The rotating shell of a drone motor is a steel ring with magnets inside. A cap has to join it to the shaft and carry the propeller. Heights are from the arm's top face.

- Shaft: 5.02 mm seat, with a 6.8 mm collar whose upper face is at 26 mm.
- Propeller: a nylon hub, 21 mm across, sits at 30.5 mm. It is cored 5.8 mm deep from below, between 9.2 and 16.8 mm across, except for six evenly spaced radial ribs 1.6 mm wide. A nut clamps hub and cap to the collar with about 900 N. The hub must not slip at 0.9 N m.
- Ring: 37 mm outside, 33.8 mm bore, top edge at 26 mm.
- Fourteen magnets, 20 degrees wide and evenly spaced, are glued in the ring with their tops at 23 mm and inner faces on 31.4 mm. The cap must space them and stop their ends.
- Fixed windings reach up to 25 mm and need cooling air.
- Speed 14,560 rpm; 80,000 a year.

At this speed the shaft bore and ring seat must be concentric, so the cap is turned from 7075-T6. Vents, notches and slots are milled afterwards.

A 33.85 mm spigot presses 0.05 mm tight into the ring. Its lower end reaches past the magnets' tops, down to 21 mm, and is notched into fourteen teeth. Each notch is 0.3 degrees wider than its magnet, and its floor stops the magnet at 23 mm. The spigot's 31.8 mm bore stays outside the magnets' inner faces.

Six vents leave spokes 2.6 mm wide. Torque of 0.9 N m bends each one with about 50 N mm; at the outer end, 2.2 mm deep, that is 20 MPa. The underside at 26 mm clears the windings by 1 mm.

The propeller's seat is 15 mm across. Friction alone doesn't hold the hub on it: 900 N x 0.2 x 4.5 mm mean radius is 0.8 N m, short of the 0.9 needed, and the nut's face adds to it only by dragging at the nut, which can loosen it. Radial grooves for the nylon to bite into would lie more than half under the hub's hollow, even if they ran from the bore to the seat's edge. So six lugs, 1 mm high, stand on the seat from 10.5 mm across to its edge and fill the room between the hub's ribs, but for a parallel slot 1.8 mm wide, level with the seat, that takes each rib. The propeller is turned until its ribs drop in, before the nut is tightened. Torque of 0.9 N m then presses each rib with about 23 N, or 10 MPa, which the nylon bears easily. The nut's 900 N on the collar's 11.7 mm² presses with 77 MPa, well within this alloy's strength.

The model, in FreeCAD:

```python
"""Bell cap."""

import math
import FreeCAD as App
import Part
from FreeCAD import Vector


def turned(x, y, angle):
    c, s = math.cos(math.radians(angle)), math.sin(math.radians(angle))
    return x * c - y * s, x * s + y * c


BEARING_BORE = 5
STATOR_D = 31
STATOR_H = 15
STATOR_Z = 8
POLES = 14
MAGNET_ARC = 20
BELL_D, RING_WALL, RING_Z, RING_H = 37, 1.6, 7, 19  # the wall carries the magnets' flux at under 1.7 T
RING_BORE = BELL_D - 2 * RING_WALL
RING_PRESS = 0.05
LEAD_IN = 0.3
SEAT_Z, SEAT_D, SPIGOT_BORE, RIM_H, RIM_EDGE = 30.5, 15, 31.8, 1.6, 0.6
CAP_Z, MAGNET_TOP = RING_Z + RING_H, STATOR_Z + STATOR_H
COMB_H, COMB_D, COMB_PLAY = 2, RING_BORE - 0.1, 0.3  # the spigot ends in teeth that space the magnets; their play in degrees
COMB_ARC = MAGNET_ARC + COMB_PLAY
SPOKES, SPOKE_W, VENT_R, VENT_CORNER = 6, 2.6, (8, 15.8), 1.8
LUG_H, LUG_BORE, RIBS, RIB_SLOT, RIB_TURN = 1, 10.5, 6, 1.8, -20  # the hub's ribs are drawn 20 degrees back from the first magnet

ORIGIN, Z_AXIS = Vector(0, 0, 0), Vector(0, 0, 1)


def section(points):
    """Half of a round piece, as (radius, z)."""
    corners = [Vector(r, 0, z) for r, z in points]
    return Part.Face(Part.makePolygon(corners + corners[:1]))


def vent():
    """One opening of the bell, between two spokes."""
    inner, outer = [
        [Vector(*turned(r, 0, side * (180 / SPOKES - math.degrees(math.asin(SPOKE_W / 2 / r))))) for side in (-1, 0, 1)]
        for r in VENT_R
    ]
    wire = Part.Wire([
        Part.makeLine(inner[0], outer[0]),
        Part.Arc(*outer).toShape(),
        Part.makeLine(outer[2], inner[2]),
        Part.Arc(*reversed(inner)).toShape(),
    ])
    opening = Part.Face(wire).extrude(Vector(0, 0, SEAT_Z))
    uprights = [e for e in opening.Edges if e.BoundBox.ZLength > SEAT_Z / 2]
    return opening.makeFillet(VENT_CORNER, uprights)


bore, spigot, c, tips = BEARING_BORE / 2, (RING_BORE + RING_PRESS) / 2, LEAD_IN, MAGNET_TOP - COMB_H
cap = section([
    (bore + c, CAP_Z), (SPIGOT_BORE / 2, CAP_Z), (SPIGOT_BORE / 2, tips), (COMB_D / 2 - c, tips), (COMB_D / 2, tips + c),
    (COMB_D / 2, MAGNET_TOP), (spigot, MAGNET_TOP + c), (spigot, CAP_Z), (BELL_D / 2, CAP_Z), (BELL_D / 2, CAP_Z + RIM_H - RIM_EDGE),
    (BELL_D / 2 - RIM_EDGE, CAP_Z + RIM_H), (SEAT_D / 2, SEAT_Z), (bore, SEAT_Z), (bore, CAP_Z + c),
]).revolve(ORIGIN, Z_AXIS, 360)

# a notch for each magnet, whose floor stops it
corners = [Vector(*turned(r, 0, side * COMB_ARC / 2), tips)
           for r, side in ((STATOR_D / 2, -1), (BELL_D / 2, -1), (BELL_D / 2, 1), (STATOR_D / 2, 1))]
notch = Part.Face(Part.makePolygon(corners + corners[:1])).extrude(Vector(0, 0, COMB_H))
cap = cap.cut([notch.rotated(ORIGIN, Z_AXIS, 360 * k / POLES) for k in range(POLES)])

opening = vent()
cap = cap.cut([opening.rotated(ORIGIN, Z_AXIS, 360 * k / SPOKES) for k in range(SPOKES)])

# lugs on the propeller's seat, with a slot for each rib of its hub
seat = Vector(0, 0, SEAT_Z)
lugs = Part.makeCylinder(SEAT_D / 2, LUG_H, seat).cut(Part.makeCylinder(LUG_BORE / 2, LUG_H, seat))
slot = Part.makeBox(SEAT_D / 2, RIB_SLOT, LUG_H, Vector(SEAT_D / 4, -RIB_SLOT / 2, SEAT_Z))
lugs = lugs.cut([slot.rotated(ORIGIN, Z_AXIS, 360 * k / RIBS) for k in range(RIBS)])
cap = cap.fuse(lugs.rotated(ORIGIN, Z_AXIS, RIB_TURN)).removeSplitter()

result = cap
Part.show(result)
```
